Close the back of a robot's shoulder housing, over its driver electronics. Datum: the joint's axis on the housing's rear face, x up.

The rear face's outline is a circle of radius 99, drawn out upward to x = 124 by two corners of radius 56 centred at (68, ±14), with tangents between. The face is a rim 13 mm wide. M4 threads, 6.5 deep, sit at (-46, ±79.7) and (110.4, ±38.5). A 1 mm rubber gasket there is squeezed to 0.85.

The shoulder swings about a vertical axis 94 mm in front of this face, close past a steel frame: at the joint's height nothing may come further than 158 mm from that axis. I'd like some depth behind the face for slack leads.

It gets knocks, dust and splashes. 40 a year.

Forty a year won't pay for a mould, and the shape is round in every direction, so it is printed from PA12 powder and painted.

The cap is about 31 mm deep. With a square edge its corner would swing at 160 mm and hit the limit. A 28 mm radius round the back brings that down to 149 mm.

Inside, a pocket 25 mm deep leaves room for leads. The rim stays 13 mm wide, like the housing's, so the gasket is pressed over its full width. The end wall is 6.5 mm thick. That much is needed because the outer radius cuts toward the pocket's corner, where 1.8 mm remains.

The four M4 screws sit in deep 8 mm wells with 4 mm of nylon under their heads, so short M4 x 10 screws do and no heads stand out.

The model, in CadQuery:

```python
"""Shoulder cap. x is up, as in the brief, but z = 0 is the seat of the reducer's flange: the housing's rear face lies at z = -197.5, and the cap behind it, toward -z."""

from math import acos, atan2, cos, degrees, hypot, radians, sin, tan
import cadquery as cq

CLEAR = {3: 3.4, 4: 4.5, 5: 5.5, 6: 6.6, 8: 9, 10: 11, 12: 13.5, 16: 17.5, 30: 33}  # ISO 273 medium
COUNTERBORE = {3: 6.5, 4: 8, 5: 10, 6: 11, 8: 15, 10: 18, 12: 20}
FLIP = cq.Location((0, 0, 0), (1, 0, 0), 180)
BOTH = (-1, 1)


def turn(angle):
    return cq.Location((0, 0, 0), (0, 0, 1), angle)


def counterbored_hole(m, sunk, depth):
    return (
        cq.Workplane("XZ")
        .polyline([(0, 0), (0, -depth), (CLEAR[m] / 2, -depth), (CLEAR[m] / 2, -sunk), (COUNTERBORE[m] / 2, -sunk), (COUNTERBORE[m] / 2, 0)])
        .close()
        .revolve(360, (0, 0, 0), (0, 1, 0))
    )


SEAM_GAP = 1
GASKET_GAP = 0.85
out_z = 30
seam = out_z + SEAM_GAP / 2

radius = 99
bulge = 124  # how far the bulge reaches
flat = 14  # half the distance between the centres of its corners
corner = 56
axis = 134  # from the seam back to the neck's axis
back = 94  # from there to the cap
cap_t = 32
cap_edge = 28
cap_m = 4
neck_z = seam - axis
rear = neck_z - back

CAST_DRAFT = 2
REAR_RIM = 13
CAP_INSET = 7
CAP_WALL = 3


def ray(angle, length, start=(0, 0)):
    return start[0] + length * cos(radians(angle)), start[1] + length * sin(radians(angle))


def barrel(inset=0, z=0):
    """The outline of a housing, or one that lies inset inside it. The bulge's end is crowned for draft."""
    big, small, centre = radius - inset, corner - inset, (bulge - corner, flat)
    slant = degrees(atan2(centre[1], centre[0]) + acos((radius - corner) / hypot(*centre)))
    crown = ray(CAST_DRAFT, small, centre)
    return (
        cq.Workplane("XY", origin=(0, 0, z))
        .moveTo(-big, 0)
        .threePointArc(ray(135, big), ray(slant, big))
        .lineTo(*ray(slant, small, centre))
        .threePointArc(ray(slant / 2, small, centre), crown)
        .lineTo(crown[0] + crown[1] * tan(radians(CAST_DRAFT)), 0)
        .mirrorX()
    )


def rear_places(z):
    """The screws of the cap."""
    round_side = [turn(a) * cq.Location((radius - CAP_INSET, 0, z)) * FLIP for a in (120, 240)]
    return round_side + [
        cq.Location((bulge - corner, s * flat, z)) * turn(s * 30) * cq.Location((corner - CAP_INSET, 0, 0)) * FLIP
        for s in BOTH
    ]


CAP_SEAT = 4

top = rear - GASKET_GAP

cap = barrel(0, top).extrude(GASKET_GAP - cap_t)
cap = cap.faces("<Z").edges().fillet(cap_edge)
cap = cap.cut(barrel(REAR_RIM, top).extrude(GASKET_GAP + CAP_WALL + cap_edge / 8 - cap_t))

hole = counterbored_hole(cap_m, cap_t - CAP_SEAT, cap_t).val()
cap = cap.cut(cq.Workplane().newObject([hole.moved(place) for place in rear_places(top - cap_t)]))

result = cap
```
